A small crank is wanted that turns the push of a linear drive into the pull that bends a robot's finger. Its pivot is the datum, finger straight, x to the back of the hand, z up.

A 5 mm bronze hub is pressed in at the pivot. At (7.4, -6.9) a 2 mm dowel joins it to the drive's rod end. At (-6.7, -0.6) another 2 mm dowel joins it to a short link. Both dowels must sit tight in the crank. Both neighbours are forks with 1.8 mm slits. The rod end is 5 mm across, and its slit ends 4.5 mm below the dowel.

The crank turns 87 degrees, which lifts the rod's dowel by 14 mm while the rod stays upright. The drive pushes with 105 N in work and 150 N at stall, at every grasp. Dry and lightly greased. 4,000 a year.

Both forks take a flat plate, so the crank is laser-cut from 1.52 mm sheet, which leaves 0.28 mm of play in the 1.8 mm slits. The eyes are reamed in a jig; those for the dowels are 1.98 mm, for a press fit.

The long arm is cranked. A straight arm 4.4 mm wide would dip 5.5 mm below the rod's dowel at full turn and strike the slit's floor at 4.5 mm. With an elbow at (4.6, -2.5) it dips about 4 mm.

Stall bends the arm most where it meets the middle eye: 150 N x 6.5 mm / 5.2 mm³ = 188 MPa. This load returns with every hard grasp, so the material is 42CrMo4, and inside corners of 4 mm radius lead the arms into the eye without a notch. The middle eye keeps 1.1 mm of metal round the hub.

CAD program (CadQuery, mm):

```python
"""Drive link."""

import math
import cadquery as cq

SHEET = 1.52
EYE_R = 2.2
DOWEL_HOLE = 1.98  # grips a 2 mm dowel, ISO 2338 or ISO 8734
LINK_SLEEVE_D = 5
PULL_ARM, ROD_ARM, ROD_ELBOW = complex(-6.7, -0.6), complex(7.4, -6.9), complex(4.6, -2.5)  # of the drive link
DRIVE_EYE_R = 3.6
DRIVE_BLEND_R = 4  # the drive link's arms run into its middle eye without a notch


def xz(p):
    return p.real, p.imag


def blend(start, way, side):
    """Where the blend touches the middle eye and the arm from start along way, on its left (side 1) or right (side -1)."""
    reach = DRIVE_EYE_R + DRIVE_BLEND_R
    foot = start + side * 1j * way * (EYE_R + DRIVE_BLEND_R)
    along = (foot * way.conjugate()).real
    centre = foot + way * (math.sqrt(along**2 - abs(foot) ** 2 + reach**2) - along)
    return xz(centre * DRIVE_EYE_R / reach), xz(centre - side * 1j * way * DRIVE_BLEND_R)


pull_way = PULL_ARM / abs(PULL_ARM)
elbow_way = ROD_ELBOW / abs(ROD_ELBOW)
rod_way = (ROD_ARM - ROD_ELBOW) / abs(ROD_ARM - ROD_ELBOW)

# half widths of the arms, square to each
pull_side, elbow_side, rod_side = (1j * way * EYE_R for way in (pull_way, elbow_way, rod_way))

pull_low_eye, pull_low_arm = blend(0j, pull_way, 1)
pull_top_eye, pull_top_arm = blend(0j, pull_way, -1)
rod_low_eye, rod_low_arm = blend(ROD_ELBOW, rod_way, -1)
rod_top_eye, rod_top_arm = blend(0j, elbow_way, 1)

result = (
    cq.Workplane("XZ")
    .moveTo(*xz(PULL_ARM + pull_side))
    .lineTo(*pull_low_arm)
    .tangentArcPoint(pull_low_eye, relative=False)
    .tangentArcPoint(rod_low_eye, relative=False)
    .tangentArcPoint(rod_low_arm, relative=False)
    .lineTo(*xz(ROD_ARM - rod_side))
    .tangentArcPoint(xz(ROD_ARM + rod_side), relative=False)
    .lineTo(*xz(ROD_ELBOW + rod_side))
    .tangentArcPoint(xz(ROD_ELBOW + elbow_side), relative=False)
    .lineTo(*rod_top_arm)
    .tangentArcPoint(rod_top_eye, relative=False)
    .tangentArcPoint(pull_top_eye, relative=False)
    .tangentArcPoint(pull_top_arm, relative=False)
    .lineTo(*xz(PULL_ARM - pull_side))
    .tangentArcPoint(xz(PULL_ARM + pull_side), relative=False)
    .close()
    .pushPoints([(0, 0)])
    .circle(LINK_SLEEVE_D / 2)
    .pushPoints([xz(PULL_ARM), xz(ROD_ARM)])
    .circle(DOWEL_HOLE / 2)
    .extrude(SHEET / 2, both=True)
)
```
